People walk past the far side of a machine with a swinging arm. They must be able to see in but not reach in.

Two level steel rails, 20 mm square and 720 mm long, lie 625 mm apart. Each has three M5 threads, at its middle and 270 mm to either side. With the middle of that pattern as datum, screen at least x = ±345 and y = ±320 mm. A column's face stands at x = -360, and the rails end at x = +360.

A passer-by may fall against the screen with 200 N; the nearest moving part is 200 mm behind it. The hall runs from 5 to 40 °C. It must not shatter. 20 a year.

See-through and shatterproof points to polycarbonate. Acrylic is as clear but breaks into shards.

The sheet is 6 mm thick. Spanning 625 mm between the rails, it gives under 200 N at mid-width by 200 x 625³/(48 x 2,350 x 12,780) = 34 mm. Its sides are free, and there only part of the width helps. At the middle of the side away from the column it gives about 0.065 x 200 x 625²/49,400 = 103 mm, where 49,400 N mm is the plate stiffness, 2,350 x 6³/(12 x (1 - 0.38²)). That is about half way to the moving parts, and the screws, which keep the sheet from drawing in, make it less. At 4 mm the same sum gives about 350 mm, more than a 660 mm sheet can bow between the rails, so the pull on its screws and not its stiffness would have to hold the push.

The size is 710 x 660 mm, which stops 5 mm short of the column and of the rails' ends. The corners are rounded to 8 mm.

Polycarbonate grows about five times as much as steel. Over 35 degrees the outer holes shift by up to 0.8 mm from the middle, so all six are 6.6 mm for M5 screws. Outline and holes are routed in one clamping, without tooling.

The part in CadQuery (millimetres):

```python
"""Far pane."""

import cadquery as cq

CLEAR = {4: 4.5, 5: 5.5, 6: 6.6, 8: 9, 10: 11, 12: 13.5}  # clearance holes, ISO 273 medium
COLUMN = (220, 100, 4)
COLUMN_X = 970
COLUMN_RIGHT = COLUMN_X + COLUMN[0] / 2
FAR_RAIL_L = 720
FAR_RAIL_ZS = (1265, 1890)
FAR_PANE, FAR_PANE_PITCH = (710, 660, 6), 270
FAR_PANE_AT = (COLUMN_RIGHT + FAR_RAIL_L / 2, sum(FAR_RAIL_ZS) / 2)


def plate(w, h, t, corner, holes=(), d=0):
    piece = cq.Workplane("XY").rect(w, h).extrude(t).edges("|Z").fillet(corner)
    if holes:
        piece = piece.faces(">Z").workplane(origin=(0, 0, t)).pushPoints(holes).hole(d)
    return piece


FAR_PANE_HOLES = [(k * FAR_PANE_PITCH, z - FAR_PANE_AT[1]) for z in FAR_RAIL_ZS for k in (-1, 0, 1)]

result = plate(*FAR_PANE, 8, FAR_PANE_HOLES, CLEAR[6])
```
